On a toy with rubber tracks, four of these wheels hold up the tracks' upper runs between the end wheels. Distances along the axle are from the chassis's middle plane.

- The axle is 2.5 mm thick. The wheel has the room from the chassis's side at 30.8 mm to 42 mm; beyond that the axle's end is flattened to 4.05 mm wide and keeps the wheel on.
- The track lies from 32.2 to 40.8 mm, with its inner face 9.5 mm from the axle.
- The wheel stops the track from creeping outward. Other wheels stop it from creeping inward.
- The track's lower run passes 12.5 mm below the axle and must not be touched.
- The load is well under 1 N. The outer face is in full view and should look like a spoked wheel.
- 120,000 a year.

At 120,000 a year, a shape with spokes and a rim calls for die casting; zinc fills thin walls and takes nickel plating. Since the track needs stopping on the outside only, the wheel has a single rim, 10.5 mm in radius and 1 mm thick. The mould can then part behind that rim and needs no slides. The rim clears the lower run by 2 mm.

The body is a thin barrel with a 1.2 mm web near the outer face and a hub over the full 11 mm, which leaves 0.2 mm of end play. Barrel and hub taper for release, the bore too: 2.7 mm at the outer end and 3.4 mm at the inner. The flattened axle end bears on a hub face of 4.8 mm. On the barrel, 24 ribs rise to the track's 9.5 mm at the rim. Eight raised spokes, 0.5 mm high, dress the web.

The model, in FreeCAD:

```python
"""Middle wheel. Z runs outward along the axle; Z = 0 is the wheel's inner end, 31 mm from the chassis's middle plane."""

import FreeCAD as App
import Part
from FreeCAD import Vector

AXLE_HOLE = 2.7
WHEEL_W = 11
TREAD_R = 9.5
MID_RIM_R = 10.5
RIM_T = 1
SPOKES = 8
WHEEL_RIBS = 24

bore, root, face, w = AXLE_HOLE / 2, TREAD_R - 0.6, WHEEL_W - 0.6, WHEEL_W
axis = Vector(0, 0, 1)

profile = [
    (bore + 0.35, 0), (2.7, 0), (3.05, face - 1.2), (root - 1.6, face - 1.2),
    (root - 1.25, 0), (root - 0.2, 0), (root, w - RIM_T),
    (MID_RIM_R, w - RIM_T), (MID_RIM_R, w), (8.8, w), (8.5, face),
    (2.7, face), (2.4, w), (bore, w), (bore + 0.35, 0),
]
wire = Part.makePolygon([Vector(x, 0, z) for x, z in profile])
wheel = Part.Face(wire).revolve(Vector(0, 0, 0), axis, 360)

rounded = [(3.05, face - 1.2), (root - 1.6, face - 1.2), (MID_RIM_R, w)]
edges = [
    e for e in wheel.Edges
    if isinstance(e.Curve, Part.Circle)
    and any(abs(e.Curve.Radius - r) < 1e-4 and abs(e.Curve.Center.z - z) < 1e-4
            for r, z in rounded)
]
wheel = wheel.makeFillet(0.5, edges)

# On the -X side the cone's seam lies buried in the wheel's wall
rib = Part.makeCone(0.5, 0.8, w - RIM_T, Vector(-(root - 0.2), 0, 0))
ribs = [rib.rotated(Vector(0, 0, 0), axis, i * 360 / WHEEL_RIBS) for i in range(WHEEL_RIBS)]

spoke = Part.makeBox(6.6, 1, 0.5, Vector(5.6 - 6.6 / 2, -0.5, face))
spokes = [spoke.rotated(Vector(0, 0, 0), axis, i * 360 / SPOKES) for i in range(SPOKES)]

result = wheel.multiFuse(ribs + spokes).removeSplitter()
Part.show(result)
```
